A battery's solid-state switch sits inside a sealed plastic cap and must give its heat to the air outside. Losses are 27 W in loaded hover, and 61 W for the few minutes of a landing on two batteries. Rotor wash passes the cap; count on 40 W/m2K.

Datum is the middle of your place on the cap's outer wall, which is 2.7 mm thick there and may be opened. Draft thickens it upward: at the switch's upper edge it measures 3.1 mm. The place is 38 mm high and 206 mm long, between a ledge, the cap's edge and two lugs. Parts of the aircraft come within 12 mm of the wall. Inside, the switch has a flat base of 64 x 21 mm, centred 54 mm along and 7 mm up, with two M4 threads 36 mm apart. The base must not touch the plastic. Rain runs over the outside, and none may get in. We build 600 batteries a year.

Heat should cross as few joints as possible, so plate, fins and the foot that meets the switch are one piece, milled from 6061-T6 and anodised.

I use nearly the whole place: 200 x 37 mm. The plate is 5 mm thick and spreads the heat from the off-centre switch. Five grooves, 5 mm wide, leave six fins 2 mm thick and 6 mm high. At 11 mm overall the part stays 1 mm clear of the aircraft. Its surface is about 0.024 m2, so 27 W / (0.024 x 40) = 28 K of warming if it were equally warm all over. But the 126 mm of plate and fins beyond the pedestal cool toward their end and do only 65% of their share, which leaves 0.019 m2: 27 W / (0.019 x 40) = 36 K at the switch. At 61 W it would settle at 80 K, but a short landing ends before that.

On the back a pedestal of 56 x 14 mm passes through the wall. It is 3.6 mm high, so at its upper edge, where the wall is 3.1 mm thick, the switch stands 0.5 mm clear of the plastic. A pedestal of 3.2 mm would leave only 0.1 mm; the sealant under the plate can use that up, and the base would touch. Two 4.5 mm holes take the M4 screws, with 10 mm wells down to the plate for their heads. Rain reaches these wells, and the holes lead inside with nothing else to seal them, so both screws are fitted with sealant under their heads. The flat back round the pedestal gives sealant a broad bed.

CAD program (FreeCAD, mm):

```python
"""Switch heat sink. z = 0 on the cap's wall, z outward."""

import FreeCAD as App
import Part
from FreeCAD import Vector

CLEAR = {3: 3.4, 4: 4.5, 5: 5.5, 6: 6.6, 8: 9}  # ISO 273 medium
DOWN = Vector(0, 0, -1)
BOTH = (-1, 1)
COOLER_L = 200
COOLER_W = 37
COOLER_BASE = 5
COOLER_T = 11
COOLER_GAP = 5
COOLER_PITCH = 7
COOLER_GAPS = [k * COOLER_PITCH for k in range(-2, 3)]
SWITCH_AT = (54, 7)
SWITCH_BOLT_X = 18
PEDESTAL = (56, 14)
PEDESTAL_H = 3.6  # holds the switch 0.5 clear of the wall, which is 3.1 thick at its upper edge
COOLER_HOLES = [(Vector(SWITCH_AT[0] + SWITCH_BOLT_X * a, SWITCH_AT[1], z), d, z - end)
                for z, end, d in ((COOLER_T, COOLER_BASE, 10), (COOLER_BASE, -PEDESTAL_H, CLEAR[4]))  # sealant under the screws' heads keeps the rain out
                for a in BOTH]


def centred(length, width, height, x=0, y=0, z=0):
    """A box centred on (x, y) that stands on z."""
    return Part.makeBox(length, width, height, Vector(x - length / 2, y - width / 2, z))


pedestal = centred(PEDESTAL[0], PEDESTAL[1], PEDESTAL_H, SWITCH_AT[0], SWITCH_AT[1], -PEDESTAL_H)
pedestal = pedestal.makeFillet(3, [e for e in pedestal.Edges if e.BoundBox.ZLength > PEDESTAL_H / 2])

sink = centred(COOLER_L, COOLER_W, COOLER_T).fuse(pedestal).removeSplitter()
for y in COOLER_GAPS:
    sink = sink.cut(centred(COOLER_L, COOLER_GAP, COOLER_T - COOLER_BASE, 0, y, COOLER_BASE))
for at, d, depth in COOLER_HOLES:
    sink = sink.cut(Part.makeCylinder(d / 2, depth, at, DOWN))

result = sink.removeSplitter()
Part.show(result)
```
